On a body-worn work aid, the adjustable straps leave loose tails that could catch on things. Each tail needs something at its free end that holds it to the strap it came from.

Requirements:
- It is fixed across the end of a tail of 38 mm webbing, 1.2 mm thick.
- The standing part of the same strap runs through it. That part is up to 2.5 mm thick where it is sewn double.
- It must slide along by hand, in gloves.
- The tail must not slip out of its ladder-lock adjuster, whose opening is 39 mm wide.
- Rain, dust and frequent handling.
- Three to a suit, 900 a year.

A closed loop of elastic does both jobs: it goes round the standing strap, and it ties the tail's end to that strap, so that the two form a noose round the adjuster's middle bar. I use tape 12 mm wide and 1 mm thick, cut hot so that the ends don't fray.

Unstretched, the loop is 34 mm wide and 4 mm high inside. The 38 mm webbing pulls it wider and flatter, and the doubled part at 2.5 mm still passes. Outside it is only 36 mm across, so its width doesn't keep it out of the adjuster's 39 mm opening. The noose does: with the standing strap inside the loop, the tail can't leave the middle bar unless the tape or its seam tears.

The loop has to be smaller than what runs through it. The webbing is 78 mm round, or 81 mm where it is doubled. In a roomy loop, 58 mm wide and 121 mm round inside, the elastic is never stretched, so the tail's end can slide by itself and the tail bows out, where it can catch. With `KEEPER_L` at 30 mm the loop is 73 mm round inside, and stretches by 6 mm on the single webbing and 8 mm on the doubled part: enough to grip, and still easy to push along in gloves.

The two ends meet in the middle of one long side with a gap of 0.5 mm. That side lies on the tail, so one seam closes the loop and fixes it. Each keeper takes about 75 mm of tape.

The part in CadQuery (millimetres):

```python
"""Keeper. An elastic loop on a strap's end: it holds the tail to its strap, and so keeps it in the adjuster."""

import cadquery as cq

KEEPER_W, KEEPER_T, KEEPER_L, KEEPER_R = 12, 1, 30, 2  # unstretched: 73 mm round inside, to grip webbing 78 mm round

inside = 2 * KEEPER_R
outside = inside + 2 * KEEPER_T
gap = 0.5  # between the ends of the elastic

result = (
    cq.Workplane("XZ", origin=(0, 0, KEEPER_R + KEEPER_T / 2))
    .slot2D(KEEPER_L + outside, outside)
    .slot2D(KEEPER_L + inside, inside)
    .extrude(KEEPER_W / 2, both=True)
    .cut(cq.Workplane("XY").box(gap, KEEPER_W + 2, 2 * KEEPER_T).translate((-gap / 2, 0, 0)))
)
```
